A fraction collector's nozzle travels 300 mm along this arm, which sticks out of a tower over open tubes. Take y in mm from the tower wall, negative outward. The arm hangs under a root plate that spans y 8 to 82, with M4 screws at y 14, 62 and 74 and two 3 mm dowels 9 off centre at y 14 and 74. It leaves through a slot that reaches 7 above and 27 below that plate's underside; tube rims lie 38 below it. Inside run a 7 mm rail, 324 long, centred at y -171 and 4 off centre, with a nozzle block 25.5 wide, and a belt from a 16 mm pulley at y 37 to an adjustable idler at y -343. The idler's stack is 17 high. A valve bracket takes two M3 screws at y -46, 8 each side of centre. Two stop sleeves for the nozzle block stand on M2 screws at y -7.25 and -334.75, 10.3 off centre on the rail's side. On the other side are a home switch, with an M2 screw at y -29, 9.5 off centre, and a tube clip, with an M4 screw at y -76, 4 off centre. A hand may lean on it with 70 N at y -352. Solvent can drip from above. 300 a year.

A channel open downward suits this best: its roof carries rail and belt, and drips run off outside. It is milled from aluminium, as rail face, dowel holes and threads must agree, then powder coated, with these and the seat under the root plate masked.

The idler's stack sets the inside depth at 17 mm. With a 6 mm roof the arm is 23 mm high, which leaves 4 mm to the slot's lower edge and 15 mm over the tubes. Inside width is 28 mm, so the nozzle block has at least 1 mm each side; 2 mm walls make 32 mm outside.

The hand's load gives about 25 N m at the root. On a section modulus near 510 mm³ that is 50 MPa, and the tip sinks about 1.8 mm.

The thick roof also takes the threads. Those for the rail are blind M2, so the top stays closed above them. An 18 mm hole passes the pulley, and a short slot lets the idler tighten the belt. The tip is closed by a 4 mm wall.

The model, in CadQuery:

```python
"""Arm. A channel, open downward; z = 0 is its lower edge."""

import cadquery as cq

PITCH = {2: 0.4, 3: 0.5, 4: 0.7, 5: 0.8, 6: 1, 8: 1.25, 10: 1, 12: 1}  # M10 and M12 are fine threads
CLEAR = {2: 2.4, 3: 3.4, 4: 4.5, 5: 5.5, 6: 6.6, 8: 9}
IDLER_TRAVEL = 3
ARM_W, ARM_Z, ARM_H, ARM_TIP, ARM_ROOT = 32, 316, 23, -362, 82
ARM_TOP = ARM_Z + ARM_H
TIP_WALL, TIP_LUG_X, TIP_LUG_H, TIP_R = 4, (0, 7), 1.5, 3
CHANNEL_R = 6.5
ARM_WALL, CEILING = 2, ARM_TOP - 6
Y_MOTOR_Y, Y_IDLER_Y = 37, -343
ARM_SCREW_Y = (14, 62, 74)
DOWEL_D = 3
DOWEL_TIGHT = 0.02
ARM_DOWELS = [(-9, 14), (-9, 74)]
Y_RAIL = dict(length=324, width=7, height=4.8, pitch=15, holes=22, screw=2, head=4.2, sink=2.3, top=8, gap=1.5, block=(22.5, 17), square=(8, 12), deep=2.5)
Y_RAIL_X, Y_RAIL_Y = 4, -171
Y_RAIL_SCREWS = [Y_RAIL_Y - 157.5 + 45 * k for k in range(8)]
Y_ENDS = (-21, -321)
STOP_D = 5
Y_STOPS = [(10.3, y + s * (Y_RAIL["block"][0] + STOP_D) / 2) for y, s in zip(Y_ENDS, (1, -1))]
Y_SENSOR = (-9.5, -29)
CEILING_HOLES = [(Y_RAIL_X, y) for y in Y_RAIL_SCREWS] + Y_STOPS + [Y_SENSOR]
CEILING_THREAD, CEILING_CORE = 4.1, 4.7  # M2; the drill's point stays 0.8 under the arm's top
BRACKET_SCREWS = [(-8, -46), (8, -46)]
TUBE_CLIP_SCREW = (-4, -76)

inside = CEILING - ARM_Z

channel = (
    cq.Workplane("XY")
    .box(ARM_W - 2 * ARM_WALL, -2 * (ARM_TIP + TIP_WALL), inside, centered=(True, True, False))
    .edges("|Z")
    .fillet(CHANNEL_R)
)
lug = cq.Workplane("XY", origin=(TIP_LUG_X[0], ARM_TIP, -TIP_LUG_H)).box(
    TIP_LUG_X[1] - TIP_LUG_X[0], TIP_WALL, TIP_LUG_H, centered=False
)
arm = (
    cq.Workplane("XY", origin=(0, ARM_TIP, 0))
    .box(ARM_W, ARM_ROOT - ARM_TIP, ARM_H, centered=(True, False, False))
    .edges("|Z and <Y")
    .fillet(TIP_R)
    .cut(channel)
    .union(lug)
)

# The holes start at the channel's ceiling and go up
arm = (
    arm.copyWorkplane(cq.Workplane("XY", origin=(0, 0, inside)))
    .pushPoints([(0, Y_MOTOR_Y)])
    .circle(18 / 2)
    .cutBlind(ARM_H)
    .pushPoints([(0, y) for y in ARM_SCREW_Y] + [TUBE_CLIP_SCREW])
    .circle(4 / 2)
    .cutBlind(ARM_H)
    .pushPoints(BRACKET_SCREWS)
    .circle(3 / 2)
    .cutBlind(ARM_H)
    .pushPoints(ARM_DOWELS)
    .circle((DOWEL_D - DOWEL_TIGHT) / 2)
    .cutBlind(ARM_H)
    .pushPoints(CEILING_HOLES)
    .circle(2 / 2)
    .cutBlind(CEILING_THREAD)
    .pushPoints(CEILING_HOLES)
    .circle((2 - PITCH[2]) / 2)
    .cutBlind(CEILING_CORE)
    .pushPoints([(0, Y_IDLER_Y)])
    .slot2D(CLEAR[3] + IDLER_TRAVEL, CLEAR[3], 90)
    .cutBlind(ARM_H)
)

result = arm
```
